Each pole of a three-pole, 50 A breaker closes its circuit with a swinging arm, which makes 9,000 arms a year. The arm turns on a 3 mm pin in a moulded shaft, in a slot 3.4 mm wide, and in mm from that pin toward the contact, a braid is welded on at −27, a 5.5 mm spring pushes up under the arm at −20, and a silver tip 7 long and 5 wide sits at 25.5. The slot's floor is 5.8 below the pin behind it and 4 below just ahead of it, where the open arm rests; when shut, the arm is lifted 4.5° off that rest, its seat for the tip must then lie level 12 below the pin, and the tip presses with 9 N.

Current decides the arm's section, not force. It flows from braid to tip past the pin hole, so a copper bar 3 mm thick and 8 mm deep carries 50 / 24 = 2.1 A/mm², and 50 / ((8 − 3.1) × 3) = 3.4 A/mm² for the short way beside the hole. The 9 N at the tip bends that place with only 9 × 25.5 / 30 = 8 MPa.

The outline is stamped from 3 mm sheet, which fits the 3.4 mm slot. A foot reaches down to the tip. Its seat is cut 4.5° out of line with the bar, so the tips meet flat once the arm has lifted by that angle.

The same lift lowers the tail. Its underside is therefore 3 mm below the pin, not 4 mm like the rest. The tail's end then sinks to 27 × sin 4.5° + 3 = 5.1 mm and clears the floor at 5.8 mm. At 4 mm it would touch, and the arm could not lift its full 4.5°.

CAD program (CadQuery, mm):

```python
"""Contact arm."""

import math
import cadquery as cq

TIP_H = 1.5
CASE_FLOOR = 8
STRAP_T = 3
STRAP_TOP = CASE_FLOOR + STRAP_T
CONTACT_Y = 35.5
CROSSBAR_AT = (-10, 20)
ARM_PIN, ARM_T, ARM_H, ARM_TAIL, TAIL_RISE, TAIL_BEVEL = (20, 6), 3, 8, 27, 1, 2  # the pin from the crossbar's axis, contacts shut
WIPE = 4.5  # degrees that a shut contact lifts its arm against the spring: 2 at the tip, for 9 N
ARM_PIN_D = 3


def turned(point, angle):
    (u, v), a = point, math.radians(angle)
    return u * math.cos(a) - v * math.sin(a), u * math.sin(a) + v * math.cos(a)


def corner(u, v):
    return cq.selectors.NearestToPointSelector((0, u, v))


ARM_SHUT = (CROSSBAR_AT[0] + ARM_PIN[0], CROSSBAR_AT[1] + ARM_PIN[1])
ARM_TIP = (CONTACT_Y - ARM_SHUT[0], STRAP_TOP + 2 * TIP_H - ARM_SHUT[1])

(y, z), half = ARM_TIP, ARM_H / 2
tail = [(-ARM_TAIL, TAIL_RISE - half), (-ARM_TAIL / 2, TAIL_RISE - half), (-ARM_H, -half)]
seat = [turned((y + u, z), -WIPE) for u in (-4, 4)]

arm = (
    cq.Workplane("YZ")
    .polyline([
        *tail,
        (y - 11, -half),
        *seat,
        (y + 4, -half),
        (y - 5, half),
        (TAIL_BEVEL - ARM_TAIL, half),
        (-ARM_TAIL, 2 * TAIL_RISE - half),
    ])
    .close()
    .moveTo(0, 0)
    .circle((ARM_PIN_D + 0.1) / 2)
    .extrude(ARM_T / 2, both=True)
    .edges(corner(y - 11, -half) + corner(y + 4, -half) + corner(y - 5, half))
    .fillet(3)
    .edges(corner(TAIL_BEVEL - ARM_TAIL, half))
    .fillet(1.5)
)

result = arm
```
